Two upright columns carry a robot and its cabinet, which hang well forward of them. This part stiffens the corner between a column's front face and the deck it stands on.

Measure forward from the column's face and up from the deck:

- The column is steel tube with a 2 mm wall; its front face is flat over 32 mm of its 40 mm width. The deck is 4 mm steel plate, and a steel tube 20 mm wide and 40 mm high runs forward under it, below the column's outer half. Column and deck meet at 90° and are welded together.
- Moment at the column's foot: about 60 N m, tipping forward and varying with each robot move.
- A thumb knob, 20 mm in diameter, lies crosswise in front of the column, centred 64 mm forward and 54 mm up. Leave at least 6 mm round it. Above it lies a shelf of 2 mm sheet, which begins 40 mm forward and has its underside 72 mm up.
- Room: 130 mm forward and 120 mm up.
- Hands reach past it, so no sharp corners.
- 300 pieces a year, indoors, painted with the frame.

A 4 mm deck alone bends easily just ahead of the column, so the part should stand on edge above the tube and run far along it. I make it a flat plate of 5 mm S235, laser cut and welded along both legs, which reach 123 mm forward on the deck and 112 mm up the column. If it took the whole 60 N m, centred halfway along the deck weld, it would press with 60,000 / 64.5 = 930 N. The outer half of that bends the plate, 34 mm deep there, to 465 x 29 / 960 = 14 MPa. Stiffness decides here, not strength.

The knob decides the outline. A straight edge between the legs' ends would pass 71 mm above the deck at the knob, and the plate would fill the knob's place. So the edge is hollow, with a 30 mm radius in the bend, and leaves over 8 mm round the knob and 5 mm to the shelf's end. The ends stay 16 and 20 mm deep, so that the welds don't finish on a thin point, and their free corners are rounded by 8 and 5 mm. The laser leaves sharp edges, so the free ones are broken by 0.3 mm, which isn't drawn.

The inner corner is cut off by 6 mm at 45°. A square one would land on the weld between column and deck: a 3 mm fillet there would hold the plate about 1.5 mm off both. The cut passes 2 mm clear of that fillet, and leaves 117 mm to weld on the deck and 106 mm up the column.

The part in build123d (millimetres):

```python
"""Lower gusset."""

import math
from functools import cache
from build123d import *

GUSSET_T = 5
LOWER_GUSSET = [(6, 0), (123, 0), (123, 16, 8), (46, 40, 30), (20, 112, 5), (0, 112), (0, 6)]  # forward of the column, above the deck; cut clear of their weld


def outline(corners, plane=Plane.XY):
    """A face through the corners (x, y), or (x, y, radius) where one is rounded."""
    spots, runs = [Vector(*c[:2]) for c in corners], []
    for k, (corner, here) in enumerate(zip(corners, spots)):
        back, ahead = (spots[k - 1] - here).normalized(), (spots[(k + 1) % len(spots)] - here).normalized()
        radius, half = (*corner, 0)[2], math.radians(back.get_angle(ahead)) / 2
        leg = radius / math.tan(half)
        runs.append([here + back * leg, here + (back + ahead).normalized() * radius * (1 / math.sin(half) - 1), here + ahead * leg] if radius else [here])
    edges = []
    for run, following in zip(runs, runs[1:] + runs[:1]):
        if len(run) == 3:
            edges.append(Edge.make_three_point_arc(*run))
        if (following[0] - run[-1]).length > 1e-6:
            edges.append(Edge.make_line(run[-1], following[0]))
    face = Face(Wire(edges))
    return plane * (face if face.normal_at().Z > 0 else -face)


@cache
def make_lower_gusset():
    with BuildPart() as gusset:
        extrude(outline(LOWER_GUSSET), GUSSET_T / 2, both=True)
    return gusset.part


result = make_lower_gusset()
```
